This cover closes the left side of a robot car's gearbox, holds the motor in, and hangs the gearbox from a plate. Datum: output shaft at the gearbox's mid-plane; X rear, Y up, Z outward.

- Core housing: meets the cover at Z = 13, at (-8.8, ±8.8) and (23, ±8.8). The upper front point has a 2.15 mm hole for location; the others take 2.6 x 17 mm tapping screws, at least 5 mm deep. A stay at (6, -10.3) also meets the cover there.
- Eyelets, bodies 4.1 x 3.1 mm, at X = 0 and 12, flanges seated at Z = 23.3. Load 50 N.
- The shaft at X = 12 is loose, 3.5 mm in diameter, and ends at Z = 28.55. The other passes through.
- Motor: can 20.1 high, 15.1 wide, axis Z = 8.15, from X = 27.5 to 52.5. The core holds its inner half. A 6.1 mm boss stands 1.6 mm out of its front, round the shaft, which carries a 5.1 mm pinion. It is pushed in from the rear, pinion first, without tools.
- Plate underside: Y = 11.5, with a 4-40 bolt at X = 6, Z = 32. Below it the chassis, a 3 mm sheet, surrounds the gearbox; its edge beside the bolt is at Z = 36.
- The wheel starts at Z = 42, its hub at 34.
- 2,000 a year.

Bearings, motor catch and hanging lug all belong on this side, so I mould them as one piece in ABS.

A 1.6 mm flange carries a raised panel, open inward, with the two eyelet seats. At 50 N a seat sees 3.9 MPa. Outside the loose shaft the bore closes to 2.2 mm, a lip that keeps the shaft in with 0.25 mm of play.

Four posts reach in to Z = 13. Three pass the screws, which start at Z = 24.6 and bite 5.4 mm into the core. The fourth ends in a 2 mm locating pin.

The motor's outer half sits in a short cradle. A free arm, 1.6 mm thick, runs along the can and hooks 0.7 mm behind it. Over 23 mm of free length that bends it to 1.5 × 1.6 × 0.7 / 23² = 0.3 % strain, so it snaps in by hand.

The lug, 2 mm thick, lies flush under the plate and ends at Z = 35.4, 0.6 mm short of the chassis' edge and 6.6 mm short of the wheel. Its bolt slot widens toward the flange, so the mould's core can draw.

The model, in CadQuery:

```python
"""Left housing."""

import math
import cadquery as cq

HOLE4 = 3.3
DRAFT = 0.6
SHUT_OFF = 4  # the lean of edges along which the mould's halves close on each other
LEAD_IN = 0.3
SHAFT_GAP = 12
GEAR_BORE = 3.7
COUNTER_L = 28
COUNTER_AT = 0.55
COUNTER_PLAY = 0.25
EYELET_SEAT = 4.04
EYELET_L = 3.1
CASE_HALF, CASE_WALL, CASE_FRONT = 11.5, 1.4, -11.5
CASE_POST_D, CASE_POST_Y, CASE_POST_X, CASE_SPLIT = 5.2, 8.8, (-8.8, 23), 13
CASE_CLEAR = 3
CASE_PIN = 2
BOSS_D = 6.4
FLANGE_IN, FLANGE_OUT, PANEL_IN, PANEL_OUT, PANEL_X = 23, 24.6, 26.4, 28, (-5.8, 20.2)
SIDE_BOSS_IN, SIDE_BOSS_OUT = 23.3, 29.8
HOOD_X, BULKHEAD_X, CRADLE_END = 18, 26, 40
SIDE_END = 29.8
POCKET_X = (27.1, 28.8)
POCKET_FLOOR = 17.3
EAR_X, EAR_T, EAR_BOLT, EAR_R, EAR_ROOT = 6, 2, 32, 3.4, 14
ARM_T, ARM_W, ARM_STEP, HOOK_W, HOOK, HOOK_PLAY = 1.6, 11.6, 48, 7, 0.7, 0.25
MOTOR_D, MOTOR_FLATS, MOTOR_CAN, MOTOR_CAP = 20.1, 15.1, 20, 5  # motor size 130
MOTOR_BOSS = 6.1
MOTOR_X, MOTOR_Z, MOTOR_PLAY = 27.5, 8.15, 0.05
MOTOR_END = MOTOR_X + MOTOR_CAN + MOTOR_CAP
CASE_SCREWS = [(CASE_POST_X[0], -CASE_POST_Y), (CASE_POST_X[1], -CASE_POST_Y), (CASE_POST_X[1], CASE_POST_Y)]
CASE_DOWEL = (CASE_POST_X[0], CASE_POST_Y)
STAY_X, STAY_Y = (4, 8), -9.2
SHAFTS = [(0, 0), (SHAFT_GAP, 0)]


def lean(height, draft=DRAFT):
    return height * math.tan(math.radians(draft))


def cone(r0, r1, height):
    """A cone that stands on z = 0."""
    return cq.Workplane(obj=cq.Solid.makeCone(r0, r1, height))


def taper_post(d, height):
    """A round post that runs down from z = 0 and narrows on the way."""
    return cone(d / 2 - lean(height), d / 2, height).translate((0, 0, -height))


def mouth(d):
    """What the lead-in takes from a hole that runs up from z = 0."""
    return cone(d / 2 + LEAD_IN, d / 2 - LEAD_IN, 2 * LEAD_IN)


def taper_block(x0, x1, y0, y1, z0, z1):
    """A wall that narrows from z0 toward z1."""
    less = 2 * lean(abs(z1 - z0))
    return (
        cq.Workplane("XY", origin=((x0 + x1) / 2, (y0 + y1) / 2, z0))
        .rect(x1 - x0, y1 - y0)
        .workplane(offset=z1 - z0)
        .rect(x1 - x0 - less, y1 - y0 - less)
        .loft(ruled=True)
    )


def motor_room(more, start, end, opens=0):
    """The can's outline, larger by more, from X = start to end; the first face has draft toward +Z or -Z, where the pocket opens."""
    length = end - start + 1
    section = cq.Workplane("YZ", origin=(start - 1, 0, MOTOR_Z))
    first_face = cq.Plane(
        origin=(start, 0, MOTOR_Z - opens * MOTOR_FLATS / 2), xDir=(0, 1, 0), normal=(1, 0, lean(opens))
    )
    return (
        section.circle(MOTOR_D / 2 + more).extrude(length)
        .intersect(section.rect(2 * MOTOR_D, MOTOR_FLATS + 2 * more).extrude(length))
        .intersect(cq.Workplane(first_face).rect(4 * MOTOR_D, 4 * MOTOR_D).extrude(2 * length))
    )


def side_ear():
    """The lug by which the gearbox hangs; its top runs on from the housing's."""
    # The flanks run from the root tangent to the round top
    rise = EAR_BOLT - PANEL_OUT
    angle = math.acos(EAR_R / math.hypot(EAR_ROOT / 2, rise)) - math.atan2(rise, EAR_ROOT / 2)
    dx, z = EAR_R * math.cos(angle), EAR_BOLT + EAR_R * math.sin(angle)
    return (
        cq.Workplane("XZ", origin=(0, CASE_HALF, 0))
        .moveTo(EAR_X - EAR_ROOT / 2, PANEL_OUT)
        .lineTo(EAR_X - EAR_ROOT / 2 - 0.2, FLANGE_IN)
        .lineTo(EAR_X + EAR_ROOT / 2 + 0.2, FLANGE_IN)
        .lineTo(EAR_X + EAR_ROOT / 2, PANEL_OUT)
        .lineTo(EAR_X + dx, z)
        .threePointArc((EAR_X, EAR_BOLT + EAR_R), (EAR_X - dx, z))
        .close()
        .extrude(EAR_T + 1)
        .intersect(taper_block(-10, 22, CASE_HALF - EAR_T - 0.2, CASE_HALF, FLANGE_IN, EAR_BOLT + 5))
    )


def side_ear_slot():
    """The bolt's slot, a wedge that widens on all four sides toward the flange; it notches the panel beside the ear."""
    top = EAR_BOLT + HOLE4 / 2
    dx = HOLE4 / 2 * math.cos(math.radians(SHUT_OFF))
    z = EAR_BOLT + HOLE4 / 2 * math.sin(math.radians(SHUT_OFF))
    spread = lean(z - FLANGE_IN, SHUT_OFF)
    height = top + 1 - FLANGE_IN
    middle = CASE_HALF - EAR_T / 2 - 0.1
    foot = EAR_T / 2 + 0.2 + lean(top - FLANGE_IN, SHUT_OFF)
    head = foot - lean(height, SHUT_OFF)
    wedge = (
        cq.Workplane("YZ", origin=(0, middle, FLANGE_IN))
        .polyline([(-foot, 0), (foot, 0), (head, height), (-head, height)])
        .close()
        .extrude(2 * EAR_X)
    )
    return (
        cq.Workplane("XZ", origin=(0, 2 * CASE_HALF, 0))
        .moveTo(EAR_X + dx, z)
        .threePointArc((EAR_X, top), (EAR_X - dx, z))
        .lineTo(EAR_X - dx - spread, FLANGE_IN)
        .lineTo(EAR_X + dx + spread, FLANGE_IN)
        .close()
        .extrude(2 * CASE_HALF)
        .intersect(wedge)
    )


inner, arm_in = CASE_HALF - CASE_WALL, MOTOR_Z + MOTOR_FLATS / 2 + MOTOR_PLAY

# Flange, with the raised panel that carries the shafts
flange = cq.Sketch().rect(SIDE_END - CASE_FRONT, 2 * CASE_HALF).vertices("<X").fillet(2.5).reset()
case = (
    cq.Workplane("XY", origin=((CASE_FRONT + SIDE_END) / 2, 0, FLANGE_IN))
    .placeSketch(flange)
    .extrude(FLANGE_OUT - FLANGE_IN, taper=DRAFT)
    .union(taper_block(*PANEL_X, -CASE_HALF, CASE_HALF, FLANGE_IN, PANEL_OUT))
    .cut(taper_block(PANEL_X[0] + CASE_WALL, PANEL_X[1] - CASE_WALL, -inner, inner, FLANGE_IN, PANEL_IN))
)
gussets = (
    cq.Workplane("XZ")
    .polyline([(PANEL_X[1] - 0.3, FLANGE_OUT - 0.2), (PANEL_X[1] + 5.5, FLANGE_OUT - 0.2), (PANEL_X[1] - 0.3, PANEL_OUT - 0.5)])
    .close()
    .polyline([(PANEL_X[0] + 0.3, FLANGE_OUT - 0.2), (PANEL_X[0] + 0.3, PANEL_OUT - 0.5), (PANEL_X[0] - 4.5, FLANGE_OUT - 0.2)])
    .close()
    .extrude(0.5, both=True)
)
for y in (4.5, -4.5):
    case = case.union(gussets.translate((0, y, 0)))
case = case.union(side_ear()).cut(side_ear_slot())

# Bulkhead, motor cradle and the arm that hooks behind the motor
bulkhead = (
    cq.Workplane("XZ")
    .polyline([
        (BULKHEAD_X + 0.3, MOTOR_Z),
        (SIDE_END + lean(FLANGE_IN - MOTOR_Z, SHUT_OFF), MOTOR_Z),
        (SIDE_END, FLANGE_IN),
        (BULKHEAD_X + 0.1, FLANGE_IN),
    ])
    .close()
    .extrude(CASE_HALF, both=True)
    .intersect(taper_block(0, CRADLE_END, -CASE_HALF, CASE_HALF, FLANGE_IN, MOTOR_Z))
)
cradle = (
    motor_room(1.2, MOTOR_X + 0.3, CRADLE_END + 1)
    .intersect(taper_block(MOTOR_X - 1, CRADLE_END, -15, 15, MOTOR_Z, FLANGE_IN))
    .cut(taper_block(MOTOR_X - 2, CRADLE_END + 1, -7, 7, FLANGE_IN, 0))
)
arm = cq.Workplane("XY", origin=(MOTOR_X, 0, arm_in)).box(ARM_STEP - MOTOR_X, ARM_W, ARM_T, centered=(False, True, False))
back = MOTOR_END + HOOK_PLAY
hook = (
    cq.Workplane("XZ")
    .polyline([
        (ARM_STEP - 1, arm_in),
        (back, arm_in),
        (back, arm_in - HOOK),
        (back + 0.8, arm_in - HOOK),
        (back + 3, arm_in + 0.4),
        (back + 3, arm_in + 2.2),
        (ARM_STEP - 1, arm_in + 2.2),
    ])
    .close()
    .extrude(HOOK_W / 2, both=True)
)
motor_boss = cq.Workplane("YZ", origin=(BULKHEAD_X - 1, 0, MOTOR_Z)).circle(MOTOR_BOSS / 2 + MOTOR_PLAY).extrude(4)
case = (
    case.union(bulkhead)
    .cut(taper_block(*POCKET_X, -inner, inner, FLANGE_OUT, POCKET_FLOOR))
    .union(cradle)
    .union(arm)
    .union(hook)
    .cut(motor_room(MOTOR_PLAY, MOTOR_X, CRADLE_END + 1, -1))
    .cut(motor_boss)
)

# Hoods, posts and stay reach in to the centre housing
case = case.union(taper_block(HOOD_X, BULKHEAD_X + 1, inner, CASE_HALF, FLANGE_IN, CASE_SPLIT))
case = case.union(taper_block(HOOD_X, BULKHEAD_X + 1, -CASE_HALF, -inner, FLANGE_IN, CASE_SPLIT))
for x, y in (*CASE_SCREWS, CASE_DOWEL):
    case = case.union(taper_post(CASE_POST_D, FLANGE_IN - CASE_SPLIT).translate((x, y, FLANGE_IN)))
case = case.union(taper_block(*STAY_X, -CASE_HALF + 0.1, STAY_Y, PANEL_IN + 0.2, CASE_SPLIT))
# cores the panel over the stay
case = case.cut(cq.Workplane("XY", origin=(sum(STAY_X) / 2, -inner, PANEL_OUT - 1)).circle(0.7).extrude(1))
pin = (
    cq.Workplane("XY", origin=(*CASE_DOWEL, CASE_SPLIT - 2.5))
    .circle(CASE_PIN / 2)
    .extrude(2.5)
    .faces("<Z")
    .chamfer(0.3)
)
case = case.union(pin)
case = case.cut(taper_post(CASE_CLEAR, FLANGE_OUT - CASE_SPLIT - CASE_WALL).translate((*CASE_DOWEL, FLANGE_OUT)))
for x, y in CASE_SCREWS:
    case = case.cut(taper_post(CASE_CLEAR, FLANGE_OUT - CASE_SPLIT).translate((x, y, FLANGE_OUT)))

# Bearing bosses; a lip keeps the countershaft in
for x, y in SHAFTS:
    case = case.union(taper_post(BOSS_D, PANEL_IN - SIDE_BOSS_IN).translate((x, y, PANEL_IN)))
    case = case.union(cone(3.6, 3.2, SIDE_BOSS_OUT - PANEL_OUT).translate((x, y, PANEL_OUT)))
for (x, y), end in zip(SHAFTS, (SIDE_BOSS_OUT, COUNTER_AT + COUNTER_L + COUNTER_PLAY)):
    seat_end = SIDE_BOSS_IN + EYELET_L + 0.1
    case = (
        case.cut(cq.Workplane("XY", origin=(x, y, SIDE_BOSS_IN)).circle(EYELET_SEAT / 2).extrude(EYELET_L + 0.1))
        .cut(mouth(EYELET_SEAT).translate((x, y, SIDE_BOSS_IN)))
        .cut(cone(EYELET_SEAT / 2, GEAR_BORE / 2 + 0.05, end - seat_end).translate((x, y, seat_end)))
        .cut(cq.Workplane("XY", origin=(x, y, end)).circle(1.1).extrude(2, both=True))
    )

result = case
```
